This is the moving top of a six-legged positioning platform: it carries a centred 50 kg instrument on M6 screws, eight equally spaced on each of the circles of 75, 100 and 125 mm and four on 60 mm. Underneath, six bearing blocks hang in pairs at 30°, 150° and 270°, with each block's eye 111.5 mm out along the pair's direction, 34 mm to either side and 63.7 mm below the top face, its swivel axis falling outward at 30°; the block's 60 mm wide foot lies 21 mm from that axis, from 25 to 65 mm behind the eye, and takes M5 screws 30 and 60 mm behind the eye and 4 mm dowels at 45 mm, all 24 mm to either side. A cover 34 mm wide closes the block's rear, out to 79.4 mm behind the eye; its highest edge lies 13.2 mm below the top face. A leg can load its block with 1,800 N, the joints' hardware reaches 145 mm from the centre and should lie under the table, and 30 tables a year are wanted, light enough to lift by hand.

To cover hardware that reaches 145 mm out, the disc is 310 mm across. It is milled from a plasma-cut disc of aluminium 6061, since the table is lifted by hand and every kilogram of it rides on the legs.

The eyes' height fixes the seats: each slope begins 64 mm from the centre, 12 mm below the top, and falls 22.5 mm over its 45 mm length. That ends at 34.5 mm, deeper than the 28 mm disc, so a pad 132 mm wide stands out under each pair. The two feet span 128 mm.

Between the slopes a triangular recess leaves a 12 mm web. All 28 payload holes are centred over it, the outermost at 62.5 mm radius, so they are tapped straight through with two diameters of thread. Some of them open only 2 mm above a block's cover, so a payload screw may reach no more than 13 mm into the table. The recess has 12 mm corners, for a stout cutter.

Each slope is milled and drilled in one clamping on the angle plate, which keeps seat, threads and dowels true to each other.

CAD program (build123d, mm):

```python
"""Table. Its top face lies on z = 0."""

import math
from build123d import *

EDGE = 0.3
PITCH = {3: 0.5, 4: 0.7, 5: 0.8, 6: 1, 8: 1.25}
DRILL_POINT = 140
SLOPE = 30
SEAT_LENGTH = 45  # up the slope
EYE_ALONG = 67  # from the slope's foot to the eye
SEAT_RISE = SEAT_LENGTH * math.sin(math.radians(SLOPE))
SEAT_THREAD = 9.5  # depth
DOWEL_D = 4
DOWEL_DEPTH = 7
DOWEL_PRESS = 0.02  # its seat is reamed so much under
TABLE_D, TABLE_T = 310, 28
TABLE_EDGE = 1
TABLE_PAIRS = (30, 150, 270)
TABLE_FOOT = 64
TABLE_SPREAD = 34
TABLE_WEB = 12  # over the recess in the underside
RECESS_CORNER = 12
RAMP_WIDE, RAMP_CORNER = 144, 6.5
PAD_OUT, PAD_DEEP, PAD_WIDE = 108, 20, 132
LOAD_CIRCLES, LOAD_ROWS, LOAD_INNER = (75, 100, 125), 8, 60  # M6 for the payload
BLOCK_FRONT = -25
BLOCK_L = 40
BLOCK_SCREW_X, BLOCK_SCREW_Y = (-30, -60), 24
DOWEL_X = BLOCK_FRONT - BLOCK_L / 2


def contour(section):
    """The corners (r, z) of a half section that is given as (diameter, z) or (diameter, z, chamfer)."""
    points = [(c[0] / 2, c[1]) for c in section]
    result = []
    for k, corner in enumerate(section):
        here = points[k]
        if len(corner) == 2:
            result.append(here)
            continue
        for other in (points[k - 1], points[(k + 1) % len(points)]):
            share = corner[2] / math.dist(here, other)
            result.append(tuple(a + (b - a) * share for a, b in zip(here, other)))
    return result


def half_section(section):
    """The sketch that is revolved about z."""
    with BuildSketch(Plane.XZ) as sketch:
        with BuildLine():
            Polyline(*contour(section), close=True)
        make_face()
    return sketch.sketch


def point_length(d):
    return d / 2 / math.tan(math.radians(DRILL_POINT / 2))


def drilled_depth(size, depth):
    return depth + 2 * PITCH[size]


def bore_out(*steps):
    """Cuts a hole along -z at the present places; steps are (diameter, depth) from the mouth inward."""
    with BuildPart(mode=Mode.PRIVATE) as cutter:
        revolve(half_section([(0, 0), *((d, -depth) for d, depth in steps), *([(0, -steps[-1][1])] if steps[-1][0] else [])]), Axis.Z)
    add(cutter.part, mode=Mode.SUBTRACT)


def plain_hole(d, depth, mouth=0):
    bore_out(*([(d + 2 * mouth, 0)] if mouth else []), (d, mouth), (d, depth))


def tapped_hole(size, depth, mouth=EDGE):
    core, floor = size - PITCH[size], drilled_depth(size, depth)
    bore_out(*([(size + 2 * mouth, 0)] if mouth else []), (size, mouth), (size, depth), (core, depth), (core, floor), (0, floor + point_length(core)))


def dowel_hole(d=DOWEL_D, depth=DOWEL_DEPTH):
    seat, pilot, floor = d - DOWEL_PRESS, d - 0.2, depth + 1
    bore_out((seat + 2 * EDGE, 0), (seat, EDGE), (seat, depth), (pilot, depth), (pilot, floor), (0, floor + point_length(pilot)))


def circle_of(pcd, count, start=0):
    return [(pcd / 2 * math.cos(math.radians(start + 360 * k / count)), pcd / 2 * math.sin(math.radians(start + 360 * k / count))) for k in range(count)]


def on_top(points, z):
    return [Pos(x, y, z) for x, y in points]


LOAD_HOLES = [p for pcd in LOAD_CIRCLES for p in circle_of(pcd, LOAD_ROWS)] + circle_of(LOAD_INNER, LOAD_ROWS // 2, 45)
BLOCK_SCREWS = [(x, side * BLOCK_SCREW_Y) for x in BLOCK_SCREW_X for side in (-1, 1)]
DOWELS = [(DOWEL_X, side * BLOCK_SCREW_Y) for side in (-1, 1)]
TABLE_SLOPES = [Rot(0, 0, a) * Pos(TABLE_FOOT, 0, -TABLE_WEB) * Rot(180, 0, 0) * Rot(0, -SLOPE, 0) for a in TABLE_PAIRS]


def seat_places(points, spread):
    """A block's holes on its slope, for both blocks of a pair."""
    return [(EYE_ALONG + x, side * spread + y) for side in (-1, 1) for x, y in points]


pad_z = -TABLE_WEB - SEAT_RISE
with BuildPart() as table:
    revolve(half_section([(0, -TABLE_T), (TABLE_D, -TABLE_T, TABLE_EDGE), (TABLE_D, 0, TABLE_EDGE), (0, 0)]), Axis.Z)
    with BuildSketch(Plane.XY.offset(pad_z)):  # a pad over each pair of blocks
        with PolarLocations(PAD_OUT - PAD_DEEP / 2, 3, start_angle=TABLE_PAIRS[0]):
            Rectangle(PAD_DEEP, PAD_WIDE)
    extrude(amount=-TABLE_T - pad_z)
    with BuildSketch(Plane.XY.offset(-TABLE_WEB)) as recess:
        RegularPolygon(TABLE_FOOT, 3, major_radius=False, rotation=TABLE_PAIRS[0] + 60)
        fillet(recess.vertices(), RECESS_CORNER)
    extrude(amount=-SEAT_RISE, mode=Mode.SUBTRACT)
    for slope in TABLE_SLOPES:
        with BuildSketch(Plane(slope)):
            RectangleRounded(2 * SEAT_LENGTH, RAMP_WIDE, RAMP_CORNER, align=(Align.MIN, Align.CENTER))
        extrude(amount=SEAT_LENGTH, mode=Mode.SUBTRACT)
    with Locations(*[slope * Pos(*p) for slope in TABLE_SLOPES for p in seat_places(BLOCK_SCREWS, TABLE_SPREAD)]):
        tapped_hole(5, SEAT_THREAD)
    with Locations(*[slope * Pos(*p) for slope in TABLE_SLOPES for p in seat_places(DOWELS, TABLE_SPREAD)]):
        dowel_hole()
    with Locations(*on_top(LOAD_HOLES, 0)):  # M6, tapped through the web
        plain_hole(6, TABLE_WEB + 2, EDGE)

result = table.part
```
